Two posts at the back of a show robot carry a lump of carved scenery, and this part connects them. It comes off with the scenery whenever the robot is opened.

Take the line between the posts' centres as datum, at the level of their tops. The posts are 10 mm square, stand 40 mm either side of the middle, and have an M3 thread in the top. The scenery sits on two wooden pegs, 10 mm thick, with 2 mm pilot holes from below. They stand 60 mm in front of the datum, 28 mm either side of the middle.

Other scenery begins 91 mm in front. Behind, a stop button's head begins 15 mm from the datum. The lump weighs less than 3 N. Dry indoor use; two a year.

The load is small: 3 N × 60 mm = 180 N mm at the posts. Across a 100 mm wide plate of 4 mm plywood, less its two screw holes, that is about 0.7 MPa. Plywood is light and needs only a laser cut.

The plate is a plain rectangle, 100 × 84 mm, with 4 mm corners. It runs from 10 mm behind the posts' centres to 74 mm in front. That leaves 5 mm to the stop button and 17 mm to the scenery ahead.

It has four 3.4 mm holes. Two take the M3 screws into the posts, from above. The other two take tapping screws from below into the pegs, which stay on the plate. Undoing the two M3 screws therefore takes off plate and scenery together.

The part in CadQuery (millimetres):

```python
"""Peak plate. Lies on the posts and carries the crag, the lump of scenery.

The line between the posts' centres is y = 190, their tops are z = 0, and the front is toward -y.
"""

import cadquery as cq

SIDES = (-1, 1)
M3_CLEAR = 3.4
TUBE = 10
RAIL_Y = 190
POST_X = 40
DECK_T = 4
CRAG_PEGS = [(-28, 130), (28, 130)]
PEAK_FRONT = 116

back = RAIL_Y + TUBE
plate = (
    cq.Workplane("XY")
    .center(0, (PEAK_FRONT + back) / 2)
    .rect(2 * (POST_X + TUBE), back - PEAK_FRONT)
    .extrude(DECK_T)
    .edges("|Z")
    .fillet(4)
)
holes = (
    cq.Workplane("XY")
    .pushPoints(CRAG_PEGS + [(side * POST_X, RAIL_Y) for side in SIDES])
    .circle(M3_CLEAR / 2)
    .extrude(DECK_T)
)

result = plate.cut(holes)
```
